- Outer cover of a tracked pool cleaner's side gearbox. It closes the flooded gear case, guards the track and carries a pod on top.
- Datum: x from the middle, y into the cleaner from the wheel faces, z up from the floor (mm).
- Chassis behind: four 3.5 x 16 screws from the back at x ±72.5, seats at y 11 (z 18) and y 3 (z 92), 2.2 under the heads. Case floor top z 10.6, turning up at 25° beyond x ±108; roof underside z 68.9; both start at y 3.5.
- Gear hubs and their axles to be kept from sliding forward: fronts at y 32 (x ±48.3, ±96.7; hubs 10.6 across) and y 14 (x 0; hub 16 across), all at z 40.
- Drums of 72 diameter at (±145, 40) and (0, 154.7); the track stands 4 outside them, y 0.5 to 30.5, rising at 38°. Its inner ribs start at y 3.5 and need a front stop at the top drum and along the lower run, where they stand from z 4.2 to 8.2.
- The top journal, bore 8.4 from y 11, needs its tip propped against 27 N. The bush on it, its flange 20 across with its front at y 11, needs a stop in front, as it keeps the top drum on.
- Pod: two 3.5 x 16 screws from the back at (±52, 135), boss ends at y 3.5; a spigot, 15 across, on the top drum's axis, ending at y 8.1.
- No gap into the case over 1.5. Sun and chlorinated water; visible face.
- 50,000 a year.

A visible cover in the sun with many inner features suits injection-moulded ASA. The skin is 2.2 mm and crowned both ways. All inner features point along y, so the tool opens straight.

Three fins, 0.9 mm thick at their ends and up to 1.6 mm at the skin, stop 0.4 mm short of each gear hub. The gears keep their places, yet still have end play. Behind screw bosses and fins the skin is thinned to 1.6 mm, so the face sinks less there. The bosses' walls are 2.3 mm thick at the foot, though, and the fins up to 1.6 mm, both over the usual 1.3 mm (60% of the skin), and may still show on the face. Look for marks on the first mouldings; a fine texture on the tool's face hides slight ones.

Ribs 1 mm thick lap inside the case floor and roof with 0.4 mm of play. The walls round the wheel drums stand 1.2 mm clear at the back, under the 1.5 mm limit. The guards slope at 39°, along the track's runs.

A tower rises to the top drum. Its 8.2 mm pilot enters the journal's bore by 8 mm and props the tip, and a cheek above it stops the track's inner ribs from running forward. The 19 mm boss round the pilot ends 0.2 mm in front of the bush, and so keeps the top drum on. Along the lower run, a rib that ends at y 3 stops the track. Two cups in the tower take the pod's screw bosses, and the hollow of the 19 mm boss takes its spigot.

The part in build123d (millimetres):

```python
"""Housing."""

from functools import cache
from math import acos, atan2, cos, degrees, hypot, pi, radians, sin, tan
from build123d import *

WALL = 2.2
RELIEF = 0.6  # a show face is so much thinner round the foot of a post, so that it sinks less there
DRAFT, BEARING_DRAFT, FREE_DRAFT = 0.5, 0.6, 1  # on ribs and posts; on the walls round the wheel drums; where nothing has to fit
LEAD_IN = 0.5
END_PLAY = 0.3
CLEAR_OF_FACE = -17  # what stands on a curved face is drawn from here, and trimmed to it
WHEEL_X, AXLE_Z = 145, 40
TEETH = 32
GEAR_STEP = WHEEL_X / 3  # a third of a millimetre over the pitch diameter, for 0.25 of backlash
GEAR_FRONT = 32
GEAR_HUB_D = 10.6
GEAR_XS = [k * GEAR_STEP for k in (-2, -1, 1, 2)]
KEEPER_THICK, KEEPER_GAP = 0.9, 0.4
DRUM_R = 36
DRUM_GROOVES = TEETH  # one groove to a tooth, so that the wheels are in step with the track however they are meshed
TRACK_RIBS, LOWER_RUN_RIBS = 123, 40
RIB_PITCH = 2 * WHEEL_X / LOWER_RUN_RIBS
PITCH_R = DRUM_GROOVES * RIB_PITCH / (2 * pi)
TRACK_LENGTH = TRACK_RIBS * RIB_PITCH
RISING_RUN = (TRACK_LENGTH - 2 * pi * PITCH_R) / 2 - WHEEL_X
TRACK_SLOPE = degrees(acos(WHEEL_X / RISING_RUN))
IDLER_Z = AXLE_Z + RISING_RUN * sin(radians(TRACK_SLOPE))
WHEELS = [(-WHEEL_X, AXLE_Z), (WHEEL_X, AXLE_Z)]
DRUMS = [*WHEELS, (0, IDLER_Z)]
DRUM_FRONT = 3
DRUM_BACK = 30.6
INPUT_FRONT = 14
STUB_D = 12
JOURNAL_BORE = 8.4
JOURNAL_TIP = 11
HUB_PLAY = 0.2
FACE_CROWN = (-16, 84, 290, 2500)
SKIRT_Z, SKIRT_X = 5.8, 123.5
ARCH_R, SCOOP_FLOOR = 37.7, 0.6
SCOOP = [(158, 80), (149, 81.7), (130, 85.3), (111, 88.4), (98, 89.3), (88, 87.3), (82.5, 82), (81, 74), (83.5, 60), (89, 45), (97, 32), (108, 18.5), (121.5, 6), (130, 1)]
RECESS_CROWN = (-11.6, 84, 410, None)  # flatter than the face, so that the recess gets shallower toward the skirt's edge
RECESS_Z, RECESS_ARCH, RECESS_TOP_X, RECESS_FOOT_X, RECESS_DEEP, RECESS_BEVEL = 35.7, 2, 72, 99, 3.2, 4
SHOULDER_Z, SHOULDER_R, BAND_DEEP = 114.3, 2600, 1.8
LEDGE_Z, TOWER_FRONT, TOWER_R = 123.2, -3, 34.3  # the tower rises from the ledge into the pod
GUARD_SLOPE = 39
GUARD_CROWN = [(-20, 40.1), (15, 46.9), (50, 49.6)]  # y, and how far the guard lies from the axle
EDGE_R = 1.2
GUARD_TIP, SHUT_OFF, GUARD_TOP_Z = 23, 3, 120.5
GUARD_BACK = [(21.2, 29.5), (21.5, 33.5), (55.5, 40.5), (56.2, 45)]  # along the slope from the axle, and y
LAP_THICK, LAP_TOP, LAP_PLAY = 1, 7, 0.4  # the ribs that enter the gear case
GRIT_GAP, ARCH_STEP = 1.2, 4
TOWER_BOSS_D, TOWER_PILOT_TOP, CHEEK_ANGLE = 19, 19, 90
POD_OPENING_X = 112
RIM_EDGE = DRUM_BACK + GRIT_GAP
CASE_R, CASE_EDGE = 31.2, 3.5
RAIL_Z, RAIL_THICK, ROOF_Z, ROOF_THICK = AXLE_Z - CASE_R, 1.6, 69.5, 1.2  # the floor of the gear case is the slide rail of the track's lower run
RAMP_X, CHEEK_RAMP_X, RAMP_ANGLE, RAMP_LONG = 108, 117, 25, 20  # from here rail and cheeks turn up toward the wheels, and lead the track in where a step's edge lifts it
LAP_RAMP_X = RAMP_X - 2 * LAP_PLAY
CHEEK_Z = 6.6
SCREW_LONG = 16
PILOT_D, CLEARANCE_D, BOSS_D = 2.8, 4.2, 7
CASE_SCREWS = [(side * 1.5 * GEAR_STEP, z, top) for z, top in ((18, 11), (92, 3)) for side in (-1, 1)]  # x, z and the top of the boss
POD_SCREWS, POD_BOSS_TOP = [(-52, 135), (52, 135)], 3.5


def slope(angle):
    return tan(radians(angle))


def depth(y):
    """The upright plane at y, seen from outside: a positive extrusion comes forward."""
    return Plane.XZ.offset(-y)


def spot(x, z, turn=0):
    """The place of a round piece, turned anticlockwise as seen from outside."""
    return Location((x, 0, z), (0, -turn, 0))


def both_sides(shape):
    return [shape, shape.mirror(Plane.YZ)]


def turned(profile):
    """A body of revolution about Y from (radius, y) corners; a third figure rounds that corner."""
    with BuildPart() as body:
        with BuildSketch() as section:
            with BuildLine():
                Polyline(*[corner[:2] for corner in profile], close=True)
            make_face()
            for r, y, *rounding in profile:
                if rounding:
                    fillet(section.vertices().sort_by_distance((r, y))[0], rounding[0])
        revolve(axis=Axis.Y)
    return body.part


def drawn(length, draft=DRAFT):
    """How far a drafted wall leans over a length."""
    return abs(length) * slope(draft)


def cone(d, tip, root, draft=DRAFT):
    """A drafted pin about Y, d across at its tip."""
    return turned([(0, tip), (d / 2, tip), (d / 2 + drawn(root - tip, draft), root), (0, root)])


def post(d, seat, tip, draft=DRAFT):
    """A drafted journal about Y, d across at its seat, with a lead-in at its tip."""
    r, way = d / 2 - drawn(tip - seat, draft), 1 if tip > seat else -1
    return turned([(0, seat), (d / 2, seat), (r, tip - way * LEAD_IN), (r - LEAD_IN, tip), (0, tip)])


def socket(d, floor, mouth, draft=DRAFT):
    """A drafted hole about Y, d across at its floor, with a lead-in at its mouth."""
    r, way = d / 2 + drawn(mouth - floor, draft), 1 if mouth > floor else -1
    return turned([(0, floor), (d / 2, floor), (r, mouth - way * LEAD_IN), (r + LEAD_IN, mouth), (0, mouth)])


def bore(d, start, end):
    """A hole about Y with a lead-in at each end."""
    r = d / 2
    return turned([(0, start), (r + LEAD_IN, start), (r, start + LEAD_IN), (r, end - LEAD_IN), (r + LEAD_IN, end), (0, end)])


def blade(inner, outer, foot, thick, tip, root):
    """A drafted radial rib along +X: from inner to outer at its tip, and out to foot at its root."""
    with BuildPart() as rib:
        for y, reach, wide in ((tip, outer, thick), (root, foot, thick + 2 * drawn(root - tip))):
            with BuildSketch(depth(y)):
                with Locations(((inner + reach) / 2, 0)):
                    Rectangle(abs(reach - inner), wide)
        loft()
    return rib.part


def rib(start, end, thick, tip, root):
    """A drafted rib from one point (x, z) to another."""
    (x0, z0), (x1, z1) = start, end
    long = hypot(x1 - x0, z1 - z0)
    return spot(x0, z0, degrees(atan2(z1 - z0, x1 - x0))) * blade(0, long, long, thick, tip, root)


def ramp(x, section):
    """A section of (y, z) corners that rises from x toward the right wheel."""
    with BuildPart() as body:
        with BuildSketch(Plane.YZ.offset(x)):
            Polygon(*section, align=None)
        extrude(amount=RAMP_LONG, dir=(cos(radians(RAMP_ANGLE)), 0, sin(radians(RAMP_ANGLE))))
    return body.part


def under_ramp(x, z, front, back):
    """All that lies under a ramp from x, whose foot is z high at the front and is drafted toward the back."""
    return ramp(x, [(front, z), (back, z + drawn(back - front)), (back, z - RAMP_LONG), (front, z - RAMP_LONG)])


def sector(inner, outer, angle, y):
    """A sector of a ring about +X."""
    with BuildSketch(depth(y)) as outline:
        Circle(outer)
        Circle(inner, mode=Mode.SUBTRACT)
        Polygon((0, 0), (2 * outer, -2 * outer * slope(angle / 2)), (2 * outer, 2 * outer * slope(angle / 2)), align=None, mode=Mode.INTERSECT)
    return outline.sketch


def around(shape, count, start=0):
    return [spot(0, 0, start + k * 360 / count) * shape for k in range(count)]


def triangle(r, y):
    """The outline that lies r outside the three drum axes."""
    with BuildSketch(depth(y)) as outline:
        Polygon(*DRUMS, align=None)
        offset(amount=r)
    return outline.sketch


def crown_y(form, x, z):
    front, level, r_up, r_along = form
    return front + (z - level) ** 2 / (2 * r_up) + (x ** 2 / (2 * r_along) if r_along else 0)


def crown(form, back=0.0, low=-25, high=215, half=175):
    """All that lies behind a face that is curved both ways, set back by so much."""
    front, level, r_up, r_along = form
    up = [(z, (a - level) * (b - level) / (2 * r_up)) for z, a, b in ((low, low, low), ((low + high) / 2, low, high), (high, high, high))]
    along = [(x, way * half ** 2 / (2 * r_along) if r_along else 0) for x, way in ((-half, 1), (0, -1), (half, 1))]
    face = Face.make_bezier_surface([[(x, front + back + sag + bow, z) for z, sag in up] for x, bow in along])
    return Solid.extrude(face, (0, 130, 0))


def draped(outline, y_at):
    """An outline laid on a curved face."""
    edges = []
    for edge in outline.wire().order_edges():
        points = [edge @ (k / 6) for k in range(7)]
        edges.append(Edge.make_spline([Vector(p.X, y_at(p.X, p.Z), p.Z) for p in points], parameters=list(range(7))))
    return Wire(edges)


def bevelled(top, foot, form, above, below):
    """The cutter of a recess in a crowned face: its bevel runs from the outline top, above the face, to foot, below it."""
    return Solid.make_loft([draped(top, lambda x, z: -30), draped(top, lambda x, z: crown_y(form, x, z) - above),
                            draped(foot, lambda x, z: crown_y(form, x, z) + below), draped(foot, lambda x, z: 20)], ruled=True)


def scoop(inset):
    """The hollow that sweeps inward from the right wheel arch, lofted through sections on the wheel's radii."""
    sections = []
    for x, z in SCOOP:
        way, reach, start = atan2(z - AXLE_Z, x - WHEEL_X), hypot(x - WHEEL_X, z - AXLE_Z) + 0.4, ARCH_R - 3
        rim = min(crown_y(FACE_CROWN, x, z) - 0.3, SCOOP_FLOOR - 2)
        corners = [(start, SCOOP_FLOOR), (start + (reach - start) * 0.65, rim + (SCOOP_FLOOR - rim) * 0.6), (reach, rim), (reach + 2, -30), (start - 2, -30)]
        points = [Vector(WHEEL_X + (r + 0.9 * inset) * cos(way), y + 0.85 * inset, AXLE_Z + (r + 0.9 * inset) * sin(way)) for r, y in corners]
        sections.append(Wire([Edge.make_bezier(*points[:3]), *[Edge.make_line(a, b) for a, b in zip(points[2:], points[3:] + points[:1])]]))
    return Solid.make_loft(sections)


def recess_outline(inset):
    lean = (RECESS_FOOT_X - RECESS_TOP_X) / (RECESS_Z - SKIRT_Z)
    top, low = RECESS_Z - inset, SKIRT_Z - 12
    x_top = RECESS_TOP_X + inset * (lean - hypot(1, lean))
    x_low = x_top + (top - low) * lean
    with BuildSketch(Plane.XZ) as outline:
        with BuildLine():
            ThreePointArc((x_top, top), (0, top + RECESS_ARCH), (-x_top, top))
            Polyline((-x_top, top), (-x_low, low), (x_low, low), (x_top, top))
        make_face()
        fillet(outline.vertices().group_by(Axis.Y)[-1], 9 - inset)
    return outline.sketch


def above_line(z, y, lean):
    """All that lies above a line that dips to z in the middle; the step that it cuts rises toward the back by lean."""
    with BuildPart() as body:
        for at in (-30, 10):
            low = z + (at - y) * slope(lean)
            rise = 200 ** 2 / (2 * SHOULDER_R)
            with BuildSketch(depth(at)):
                with BuildLine():
                    ThreePointArc((-200, low + rise), (0, low), (200, low + rise))
                    Polyline((200, low + rise), (200, 230), (-200, 230), (-200, low + rise))
                make_face()
        loft(ruled=True)
    return body.part


@cache
def housing_front(inset):
    """All that lies behind the housing's face, or behind a face inset from it."""
    with BuildPart() as body:
        add(crown(FACE_CROWN, inset, high=LEDGE_Z + 8))
        recess = bevelled(recess_outline(-RECESS_BEVEL / 4), recess_outline(RECESS_BEVEL * 1.25), FACE_CROWN, RECESS_DEEP / 4, RECESS_DEEP * 1.25)
        add(Pos(0, inset, 0) * recess - crown(RECESS_CROWN, inset), mode=Mode.SUBTRACT)
        add(above_line(SHOULDER_Z - 0.9 * inset, crown_y(FACE_CROWN, 0, SHOULDER_Z), 15) - crown(FACE_CROWN, BAND_DEEP + inset), mode=Mode.SUBTRACT)
        add(above_line(LEDGE_Z - inset, TOWER_FRONT, 1), mode=Mode.SUBTRACT)
        with BuildSketch(depth(TOWER_FRONT + inset)):
            with Locations((0, SHOULDER_Z)):
                Rectangle(2 * WHEEL_X, 100, align=(Align.CENTER, Align.MIN))
        extrude(amount=-100)
        add(both_sides(scoop(inset)), mode=Mode.SUBTRACT)
    return body.part


def guard_plane():
    """At the right axle: x up the guard's slope, y into the cleaner, z square to the guard."""
    a = radians(GUARD_SLOPE)
    return Plane((WHEEL_X, 0, AXLE_Z), x_dir=(-cos(a), 0, sin(a)), z_dir=(-sin(a), 0, -cos(a)))


def roof(inset):
    """All that lies under the two guards, which flare toward the back."""
    guard = guard_plane()
    arc = [(y, out - inset) for y, out in GUARD_CROWN]
    with BuildPart() as body:
        with BuildSketch(Plane(guard.origin, x_dir=guard.y_dir, z_dir=-guard.x_dir)):
            with BuildLine():
                ThreePointArc(*arc)
                Polyline(arc[2], (arc[2][0], -300), (arc[0][0], -300), arc[0])
            make_face()
        extrude(amount=300, both=True)
        mirror(about=Plane.YZ, mode=Mode.INTERSECT)
    return body.part


def behind_guards():
    """All that lies behind the guards' stepped back edges."""
    (_, low), (_, high) = GUARD_BACK[0], GUARD_BACK[-1]
    with BuildPart() as body:
        with BuildSketch(guard_plane()) as edge:
            Polygon((-100, low), *GUARD_BACK, (80, high), (80, 130), (-100, 130), align=None)
            fillet(edge.vertices().sort_by_distance(GUARD_BACK[1])[0], 3)
            fillet(edge.vertices().sort_by_distance(GUARD_BACK[3])[0], 1.5)
        extrude(amount=100, both=True)
        mirror(about=Plane.YZ)
        with Locations((0, high, 0)):
            Box(600, 140 - high, 600, align=(Align.CENTER, Align.MIN, Align.CENTER))
    return body.part


def housing_trims():
    """The cutters that give the housing its outline."""
    with BuildPart() as ends:
        with BuildSketch(guard_plane()):
            Polygon((-80, -40), (GUARD_TIP + 40 * slope(SHUT_OFF), -40), (GUARD_TIP - 60 * slope(SHUT_OFF), 60), (-80, 60), align=None)
        extrude(amount=-70)
        with BuildSketch(depth(60)) as arch:
            Polygon((0, -60), (240, -60), (240, AXLE_Z), (SKIRT_X, AXLE_Z), (SKIRT_X, SKIRT_Z), (0, SKIRT_Z), align=None)
            fillet(arch.vertices().sort_by_distance((SKIRT_X, SKIRT_Z))[0], 2.5)
            with Locations(WHEELS[1]):
                Circle(ARCH_R)
        extrude(amount=100)
        mirror(about=Plane.YZ)
    with BuildPart() as top:
        behind_band = crown_y(FACE_CROWN, POD_OPENING_X, LEDGE_Z) + BAND_DEEP + WALL + 1
        with BuildSketch(Plane.YZ):
            Polygon((behind_band, GUARD_TOP_Z), (70, GUARD_TOP_Z - 70 * slope(1)), (70, 260), (behind_band, 260), align=None)
        extrude(amount=200, both=True)
        extrude(triangle(TOWER_R, 80), amount=100, mode=Mode.SUBTRACT)
    return [ends.part, top.part, behind_guards()]


def case_span():
    """The height between the rail and the roof of the gear case, less the play of the laps."""
    return RAIL_Z + drawn(RIM_EDGE - CASE_EDGE) + RAIL_THICK + LAP_PLAY, ROOF_Z - ROOF_THICK / 2 - LAP_PLAY


def in_case(section):
    """The part of a ring about the right wheel that lies between the rail and the roof."""
    low, high = case_span()
    with BuildPart() as arc:
        add(spot(*WHEELS[1]) * turned(section))
        add(rib((0, (low + high) / 2), (WHEEL_X, (low + high) / 2), high - low - 0.8, DRUM_BACK + 1, -5), mode=Mode.INTERSECT)
        add(under_ramp(LAP_RAMP_X, low, -5, DRUM_BACK + 1), mode=Mode.SUBTRACT)
    return arc.part


def arch_wall():
    """The end of the gear case. Behind the wheel's face it steps in, close round the drum."""
    r, root = DRUM_R + GRIT_GAP, -4
    return in_case([(ARCH_R - 0.1, root), (ARCH_R - 0.1, ARCH_STEP), (r - drawn(DRUM_BACK - ARCH_STEP, BEARING_DRAFT), ARCH_STEP), (r, DRUM_BACK),
                    (r + LAP_THICK, DRUM_BACK), (r + LAP_THICK + drawn(DRUM_BACK - root, FREE_DRAFT), root)])


def case_laps():
    """At the right of the middle: the ribs inside the rail and the roof, the rail's front cheek, and the wall round the drum."""
    low, high = case_span()
    with BuildPart() as laps:
        add(rib((0, high - LAP_THICK / 2), (WHEEL_X, high - LAP_THICK / 2), LAP_THICK, LAP_TOP, CLEAR_OF_FACE))
        for z, end, top in ((low, LAP_RAMP_X, LAP_TOP), (CHEEK_Z, CHEEK_RAMP_X, DRUM_FRONT)):
            lean = drawn(top - CLEAR_OF_FACE)
            add(rib((0, z + LAP_THICK / 2), (end, z + LAP_THICK / 2), LAP_THICK, top, CLEAR_OF_FACE))
            add(ramp(end, [(top, z), (top, z + LAP_THICK), (CLEAR_OF_FACE, z + LAP_THICK + lean), (CLEAR_OF_FACE, z - lean)]))
        add(spot(*WHEELS[1]) * cone(2 * ARCH_R + LAP_THICK, CLEAR_OF_FACE, LAP_TOP), mode=Mode.SUBTRACT)
        add(arch_wall())
    return laps.part


def keeper(r, hub_front):
    """Three thin fins, whose ends keep a gear and its axle in place."""
    with BuildPart() as fins:
        add(around(blade(0, r, r + 1.5, KEEPER_THICK, hub_front - KEEPER_GAP, CLEAR_OF_FACE), 3, 90))
    return fins.part


def screw_boss(top):
    with BuildPart() as boss:
        add(cone(BOSS_D, top, CLEAR_OF_FACE))
        add(socket(PILOT_D - 2 * drawn(top - SCREW_LONG / 2 - CLEAR_OF_FACE), CLEAR_OF_FACE, top), mode=Mode.SUBTRACT)
    return boss.part


def relief(d):
    """The cutter that thins a skin round the foot of a post d across."""
    return cone(d + 3, CLEAR_OF_FACE, LAP_TOP, FREE_DRAFT)


def tower_pockets(grown=0.0):
    """What is cored from the front of the tower: its boss and pilot, and the cups for the pod's bosses."""
    seat = JOURNAL_TIP - HUB_PLAY - WALL
    pockets = [spot(*DRUMS[2]) * (cone(TOWER_BOSS_D - 3.6 + 2 * grown, seat + grown, -5) + cone(JOURNAL_BORE - 4 + 2 * grown, TOWER_PILOT_TOP - WALL + grown, 0))]
    return pockets + [spot(*at) * cone(BOSS_D + 0.8 + 2 * grown, POD_BOSS_TOP + grown, -5) for at in POD_SCREWS]


@cache
def make_housing():
    keepers = [(0, STUB_D / 2 + WALL, INPUT_FRONT), *[(x, GEAR_HUB_D / 2, GEAR_FRONT) for x in GEAR_XS]]
    with BuildPart() as housing:
        # Shell: crowned face with its scoops, recess and band, between the two guards
        add(housing_front(0) & roof(0))
        face = housing.faces().sort_by_distance((0, FACE_CROWN[0], FACE_CROWN[1]))[0]
        fillet(face.edges().filter_by(lambda e: e.length > 30 and abs(e.center().X) > 75 and e.center().Z > RECESS_Z + 15), EDGE_R)
        add(housing_front(WALL) & roof(WALL), mode=Mode.SUBTRACT)
        for cutter in housing_trims():
            add(cutter, mode=Mode.SUBTRACT)
        # Keepers for the gears and screw bosses, each in its relief, and the laps of the gear case
        reliefs = [spot(x, AXLE_Z) * relief(2 * r + 2) for x, r, _ in keepers] + [spot(x, z) * relief(BOSS_D) for x, z, _ in CASE_SCREWS]
        add([cutter & housing_front(WALL - RELIEF) for cutter in reliefs], mode=Mode.SUBTRACT)
        inside = [spot(x, AXLE_Z) * keeper(r, front) for x, r, front in keepers]
        inside += [spot(x, z) * screw_boss(top) for x, z, top in CASE_SCREWS]
        inside += both_sides(case_laps())
        add([feature & housing_front(WALL / 2) for feature in inside])
        # On the tower inside the pod: the boss whose pilot props the idler's journal, a cheek for the track, and the cups that the pod is screwed to
        seat, root = JOURNAL_TIP - HUB_PLAY, TOWER_FRONT + 1
        with Locations(spot(*DRUMS[2], 90)):
            add(cone(TOWER_BOSS_D, seat, root))
            add(post(JOURNAL_BORE - 0.2, seat, TOWER_PILOT_TOP))
            add(extrude(sector(TOWER_R - 2, TOWER_R - 0.4, CHEEK_ANGLE, root), amount=root - DRUM_FRONT + 2 * END_PLAY, taper=FREE_DRAFT, mode=Mode.PRIVATE))
        with Locations(*[spot(*at) for at in POD_SCREWS]):
            add(cone(BOSS_D + 4.4, POD_BOSS_TOP + WALL, root))
            add(bore(CLEARANCE_D, 0, POD_BOSS_TOP + WALL), mode=Mode.SUBTRACT)
        add(tower_pockets(), mode=Mode.SUBTRACT)
    return housing.part


result = make_housing()
```
